We need the visible top of a hand-carried window robot, 60,000 a year. Datum: the glass under its middle.

- Chassis: z 34, on an oval 64 mm round two axes at x ±73. Its tongue rises 1.8 mm, outer face at 62.7. Screws come up through eight posts, z 40, at (±112.2, ±39.2), (±128.5, 0) and ±(28, -55.5).
- Turret: comes up through the top, 68.4 across at z 72, with a web 8.6 wide to x 42.3. Four ears below, tops z 61.6, 44.5 from the middle at ±28° and ±152°. A hand pulls it up with 40 N at x 75.
- Power socket: M8 with a flat, at (80, -22), shoulder z 61, nut 11.5 across.
- Lamp and receiver board: top z 61, screws at (-74, ±17.5), under a flush crescent window 1.5 thick.
- Battery: 29.5 along x by 56 along y, turned 12° anticlockwise seen from above, middle at (97.6, 5.2). Its flat top, z 63, stays within 43 mm of the axis at x 73.

Splashes, 40 °C.

The outside is seen and splashed, so I want one skin without screw heads: a single ABS moulding, about 2 mm thick, with every boss inside. The deck stands at z 70.5, which leaves its underside clear of the battery.

The turret's ears are screwed up against four bosses. The hand's pull has a moment of 40 N x 75 mm. With the ears 39 mm either side of the middle, the near pair presses on its bosses with 20 + 38 = 58 N, so there the screws are not in tension. A collar up to z 74 surrounds the opening and runs on round the web.

At the seam a rebate slips over the chassis's tongue with 0.1 mm of room at its side. The socket sits at the bottom of a 14 mm well, whose D-shaped hole stops it turning. The window lies in a recess as deep as its thickness, with small openings below for lamps and receiver.

The model, in build123d:

```python
"""Cover."""

from functools import cache
from math import cos, radians, sin, tan
from build123d import *

WALL = 2
DRAFT = 0.7
PILOT = 2.3
BOSS = 6
CUT = Mode.SUBTRACT
DISC_X, SHELL_R = 73, 64
SEAM_Z = 34
DECK_Z = 70.5
COVER_OUT = [(0, DECK_Z), (19, DECK_Z, 200), (38, 67.3, 4), (39.8, 66, 1.5), (43.8, 67, 2), (53.2, 60.6, 3),
             (58.8, 47, 1), (63.3, 43.6, 1), (SHELL_R, SEAM_Z)]
COVER_IN = [(0, DECK_Z - WALL), (18.8, DECK_Z - WALL, 198), (37.2, 65.4, 2), (39.4, 64), (43.4, 64.8, 1), (51.5, 59.3, 1.5),
            (57.1, 45.7, 2), (61.3, 42.5, 0.6), (61.7, SEAM_Z + 2), (62.8, SEAM_Z + 2), (62.9, SEAM_Z)]
COLLAR_R, COLLAR_Z = 37.6, 74
WINDOW_X, WINDOW_R, WINDOW_T = -70.5, 26.5, 1.5
WINDOW_BITE_X, WINDOW_BITE_R = 11.5, 75
SOCKET_AT, SOCKET_WELL_D, SOCKET_Z = (80, -22), 14, 63
SOCKET_MOUTH = Location((0, 0, 69.4), (5.6, 1.8, 0))  # it leans with the crowned deck
SOCKET_D = 8
SOCKET_FLAT = 3.4
POST_R, POST_Z = 55.5, 40  # cover screws
TURRET_TOP_Z, TURRET_TOP_R, TURRET_FOOT_Z, TURRET_SLOPE = 115.5, 30.6, 68, 4.7
WEB_X, WEB_W, WEB_R = 42.3, 8.6, 2.5
EAR_R = 44.5
EAR_Z = 59.6
EAR_ANGLES = (28, 152, 208, 332)
BOARD_T = 1.6
LAMP_BOARD_AT = (-77, 0, 59.4)
LAMP_HOLES = [(3, 17.5), (3, -17.5)]
LAMPS = [(8, -8), (8, 0), (8, 8)]
LAMP_EYE = (1, 0)


def polar(r, angle, x=0):
    return x + r * cos(radians(angle)), r * sin(radians(angle))


def both_ends(points):
    return [*points, *[(-x, -y) for x, y in points]]


COVER_SCREWS = both_ends([*[polar(POST_R, a, DISC_X) for a in (-45, 0, 45)], (28, -POST_R)])
TURRET_SCREWS = [polar(EAR_R, a) for a in EAR_ANGLES]
LAMP_SCREWS = [(x + LAMP_BOARD_AT[0], y) for x, y in LAMP_HOLES]


def outline(corners, plane=Plane.XY):
    """A closed sketch through (u, v) or (u, v, corner radius)."""
    with BuildSketch(plane) as sketch:
        with BuildLine():
            Polyline(*[c[:2] for c in corners], close=True)
        make_face()
        for u, v, radius in (c for c in corners if len(c) == 3):
            fillet(sketch.vertices().sort_by_distance((u, v, 0))[0], radius)
    return sketch.sketch


def turned(corners):
    """A section (r, z) revolved about z."""
    with BuildPart() as part:
        revolve(outline(corners, Plane.XZ), Axis.Z)
    return part.part


def oval(corners):
    """A section (r, z) run round both disc axes and along the straights between them."""
    with BuildPart() as part:
        for way in (1, -1):
            section = outline(corners, Plane((way * DISC_X, 0, 0), x_dir=(0, -way, 0), z_dir=(-way, 0, 0)))
            revolve(section, Axis((way * DISC_X, 0, 0), (0, 0, 1)), 180)
            extrude(section, 2 * DISC_X, dir=(-way, 0, 0))
    return part.part


def pin(d, z0, z1, draft=DRAFT):
    """A boss or core pin, d across at z0, that narrows toward z1."""
    return turned([(0, z0), (d / 2, z0), (d / 2 - abs(z1 - z0) * tan(radians(draft)), z1), (0, z1)])


def pilot(mouth, end):
    """A deep cored hole for a tapping screw."""
    return pin(PILOT + 0.1, mouth, end, 0.6)


def drafted(sketch, height, angle):
    """A flat sketch extruded along z (down, if height is negative), narrowing by angle."""
    base = Plane((0, 0, sketch.face().center().Z), z_dir=(0, 0, height))
    with BuildPart() as part:
        extrude(sketch, abs(height), dir=base.z_dir)
        if angle:
            draft(part.faces().sort_by(Axis.Z)[1:-1], base, angle)
    return part.part


def block(x0, x1, y0, y1, z0, z1, radius=0, draft=DRAFT):
    """A rib, pad or pocket, x0..x1 by y0..y1 at z0, that narrows toward z1."""
    with BuildSketch(Plane(((x0 + x1) / 2, (y0 + y1) / 2, z0))) as plan:
        RectangleRounded(x1 - x0, y1 - y0, radius) if radius else Rectangle(x1 - x0, y1 - y0)
    return drafted(plan.sketch, z1 - z0, draft)


def window_outline(grow, z):
    with BuildSketch(Plane.XY.offset(z)) as sketch:
        with Locations((WINDOW_X, 0)):
            Circle(WINDOW_R + grow)
        with Locations((WINDOW_BITE_X, 0)):
            Circle(WINDOW_BITE_R - grow, mode=CUT)
        fillet(sketch.vertices().filter_by(lambda v: abs(v.Y) > 1), 2.5 + grow)
    return sketch.sketch


@cache
def under_deck(depth):
    """All that lies more than depth under the crowned deck."""
    return oval([(0, 50), *[(r, z - depth, *rest) for r, z, *rest in COVER_OUT[:2]], (38, COVER_OUT[2][1] - depth), (38, 50)])


def turret_r(z, inset=0):
    return TURRET_TOP_R + (TURRET_TOP_Z - z) * tan(radians(TURRET_SLOPE)) - inset


def turret_opening():
    with BuildPart() as opening:
        revolve(outline([(0, 60), (35.8, 60), (35.6, 70.8), (turret_r(72, -0.15), 72), (turret_r(75, -0.15), 75), (0, 75)], Plane.XZ),
                Axis.Z)
        add(block(30, WEB_X + 0.2, -WEB_W / 2 - 0.2, WEB_W / 2 + 0.2, TURRET_FOOT_Z - 1, COLLAR_Z + 1, WEB_R + 0.2))
    return opening.part


with BuildPart() as cover:
    add(oval([*COVER_OUT, (0, SEAM_Z)]))
    add(turned([(0, 62), (COLLAR_R + 0.3, 62), (COLLAR_R, COLLAR_Z, 3.2), (0, COLLAR_Z)]))
    with BuildPart() as blend:  # the collar runs on round the foot of the web
        add(block(25, WEB_X + 1.8, -WEB_W / 2 - 3.6, WEB_W / 2 + 3.6, 62, COLLAR_Z - 0.2, WEB_R + 2.5, 1.5))
        fillet(blend.faces().sort_by(Axis.Z)[-1].edges(), 3.2)
    add(oval([*COVER_IN, (0, SEAM_Z)]), mode=CUT)
    add(turret_opening(), mode=CUT)
    # Recess for the window, with openings for the lamps and the receiver
    add((extrude(window_outline(WALL, 60), 12, mode=Mode.PRIVATE) & under_deck(1)) - under_deck(WINDOW_T + 1.7))
    add(extrude(window_outline(0.2, 60), 12, mode=Mode.PRIVATE) - under_deck(WINDOW_T), mode=CUT)
    with Locations(LAMP_BOARD_AT[:2]):
        with Locations(*LAMPS):
            add(pin(4, 64, 71, 0), mode=CUT)
        with Locations(LAMP_EYE):
            add(pin(6, 64, 71, 0), mode=CUT)
    # Well for the power socket, with a bevelled mouth and room for the plug's locking ring; a flat keys the socket's M8 thread
    with Locations(SOCKET_AT):
        add(pin(SOCKET_WELL_D + 2 * WALL, 68, SOCKET_Z - WALL, 2))
        add(pin(SOCKET_WELL_D + 0.2, 71, SOCKET_Z, 3), mode=CUT)
        add(pin(SOCKET_D + 0.2, 60, 70, 0) & block(-5, SOCKET_FLAT + 0.1, -5, 5, 60, 70, draft=0), mode=CUT)
        with Locations(SOCKET_MOUTH):
            add(turned([(0, -0.7), (SOCKET_WELL_D / 2 - 0.2, -0.7), (SOCKET_WELL_D / 2 + 1.4, 0.9), (0, 0.9)]), mode=CUT)
    # Screw bosses and wall ribs
    inside = oval([(0, 30), (62.5, 30), (62.3, 43), (58, 46.3), (52.3, 60), (43, 65.8), (0, 65.8)])
    boss, rib = pin(5.8, POST_Z, 62, -0.55), block(-0.5, 0.5, -4.5, 4.5, 42, 58, draft=-0.55)
    add([inside & Pos(at) * boss for at in COVER_SCREWS] + [inside & Pos(x, y) * rib for x in (-12, 0, 12) for y in (-58.5, 58.5)])
    with Locations(*COVER_SCREWS):
        add(pilot(POST_Z, POST_Z + 9.5), mode=CUT)
    with Locations(*TURRET_SCREWS):
        add(pin(BOSS, 68.4, EAR_Z + WALL))
        add(pilot(EAR_Z + WALL, EAR_Z + 8.5), mode=CUT)
    with Locations(*LAMP_SCREWS):
        add(pin(BOSS, 67.4, LAMP_BOARD_AT[2] + BOARD_T))
        add(pin(PILOT, 58, 70, 0), mode=CUT)

result = cover.part
```
